A boom's drive motor lies on a rotating plate and needs a cover against dust, spatter and fingers, which turns with it; 150 a year. Take the plate's turning axis and top face as datum, x to the right and y to the rear. The motor's axis runs along y at x = 0, 57.8 mm up; its gearbox has a 72 mm square flange with its front face at y = 105, and the motor ends at y = 304. In front of the flange stands the boom's worm gearbox, 72 mm wide, on a foot 15 mm high that spans x = -64 to 64 and ends at y = 103. Under the motor the plate is 15 mm thick, runs from x = -100.5 to 41.5 and ends at y = 314. Cables rise through it near x = -55, y = 205, and some leave forward through an M32 conduit gland at x = -79, 27 mm up. The folded boom passes 145 mm above the plate. The cover must lift off with the motor in place.

The hood only shields, so 1.5 mm DC01 sheet is enough. It is laser-cut, bent into a box open at the bottom, welded at its corners and powder coated. At 150 a year a drawn cover would not repay its tool.

It measures 145 × 212 mm and its top is 101.5 mm above the plate, under the boom's path. That leaves room for the cables on the motor's left and 11.5 mm behind the motor. Left, right and rear walls reach 10 mm down past the plate's top, so dirt can't run in under them.

The front wall is cut away from x = -38 to the right side, up to 7 mm under the top and open below. The hood therefore drops over the gearbox flange and lifts off without touching the drive. A 32.4 mm hole beside the cut takes the conduit gland. Were this hole closed all round, the cables through it would hold the hood captive: it could be raised, but not taken away. A 12 mm slit therefore runs from the hole down to the wall's lower edge. Once the gland is undone and drawn forward, the cables, 9 mm thick at most, slip out through it.

Four screws in the top go into spacer posts on the plate, and three through the side walls go into the plate's edges.

Fingers stay out, and welded corners and foam strip keep out dust and fine spatter too. If the front and rear walls ended 3.5 mm short of the hood's sides, its upright corners would stand 2 mm open. Both walls therefore run on flush with the side walls, and are welded to them right up to the top, where the weld also fills the 3.5 mm notches that the bends need.

Gaps of 2 mm to the left and 5.5 mm to the right of the gearbox flange, 0.7 mm above it and 6.8 mm between flange and foot remain. A 2 mm slot behind the foot also leads in under the flange, the front wall stands 1 mm off the plate, and the slit leaves a hole of about 12 × 8 mm under the gland. Foam strip closes them all: 3 mm thick on the flange's left side, 8 mm on its right and 1 mm on its top, 25 mm high on the plate under the flange, across the whole cut, and 10 mm high on the plate behind the front wall, along its whole length. From below, dust could still rise through the 1.5 mm between the plate's rear edge and the rear wall, and through the plate's hole round the cables. Foam strip 2 mm thick on that edge and a foam plug round the cables close these too.

CAD program (CadQuery, mm):

```python
"""Motor hood. x and y count from the plate's turning axis, z from the floor: the plate's top is at z = 850."""

import cadquery as cq

SKIN, BEND_R = 1.5, 1.5
DECK_Z = 827
TABLE_Z = DECK_Z + 8
TABLE_T = 15
HOOD = (-102, 43, 105, 317, 951.5)  # x, y and top of the shoulder motor's hood
HOOD_POSTS = [(-94, 128), (-94, 304), (-60, 128), (-36, 304)]
HOOD_GLAND, HOOD_SCREWS, HOOD_SCREW_Z = (-79, 877), [(-1, 118), (1, 181), (1, 237)], TABLE_Z + 10  # side and y
CLEAR = {2: 2.4, 3: 3.4, 4: 4.5, 5: 5.5, 6: 6.6, 8: 9, 10: 11}


def block(x0, x1, y0, y1, z0, z1):
    return cq.Workplane("XY").box(x1 - x0, y1 - y0, z1 - z0, centered=False).translate((x0, y0, z0))


(left, right, front, back, top), low, gap = HOOD, TABLE_Z + 5, 3.5
foot = TABLE_Z + TABLE_T + 1

# the top bent down into the two side walls
sides = (
    block(left, right, front + gap, back - gap, low, top)
    .edges("|Y and >Z")
    .fillet(BEND_R + SKIN)
    .cut(
        block(left + SKIN, right - SKIN, front + gap, back - gap, low, top - SKIN)
        .edges("|Y and >Z")
        .fillet(BEND_R)
    )
)

# the top bent down into the front and back walls
ends = (
    block(left + gap, right - gap, front, back, low, top)
    .edges("|X and >Z")
    .fillet(BEND_R + SKIN)
    .cut(
        block(left + gap, right - gap, front + SKIN, back - SKIN, low, top - SKIN)
        .edges("|X and >Z")
        .fillet(BEND_R)
    )
    .cut(block(left, right, front, front + SKIN, low, foot))
)

hood = sides.union(ends)
for x in (left, right - SKIN):
    hood = hood.union(block(x, x + SKIN, front + 1.8, back - 1.8, low, top - 4.5))
for y, z in ((front, foot), (back - SKIN, low)):  # flush with the side walls; the weld fills the 0.3 joints and the notches above
    hood = hood.union(block(left, right, y, y + SKIN, z, top - 4.5))

hood = hood.cut(block(-38, right, front, front + SKIN, low, top - 7))  # over the planetary gearbox
hood = hood.cut(
    cq.Workplane("XZ", origin=(0, front, 0)).pushPoints([HOOD_GLAND]).circle(32.4 / 2).extrude(-SKIN)
)
hood = hood.cut(
    block(HOOD_GLAND[0] - 6, HOOD_GLAND[0] + 6, front, front + SKIN, low, HOOD_GLAND[1])
)  # lets the cables out as the hood is lifted off
hood = hood.cut(
    cq.Workplane("XY", origin=(0, 0, top)).pushPoints(HOOD_POSTS).circle(CLEAR[4] / 2).extrude(-SKIN)
)
for s, y in HOOD_SCREWS:
    hood = hood.cut(
        cq.Workplane("YZ", origin=(HOOD[s > 0], y, HOOD_SCREW_Z)).circle(CLEAR[4] / 2).extrude(-s * SKIN)
    )

result = hood
```
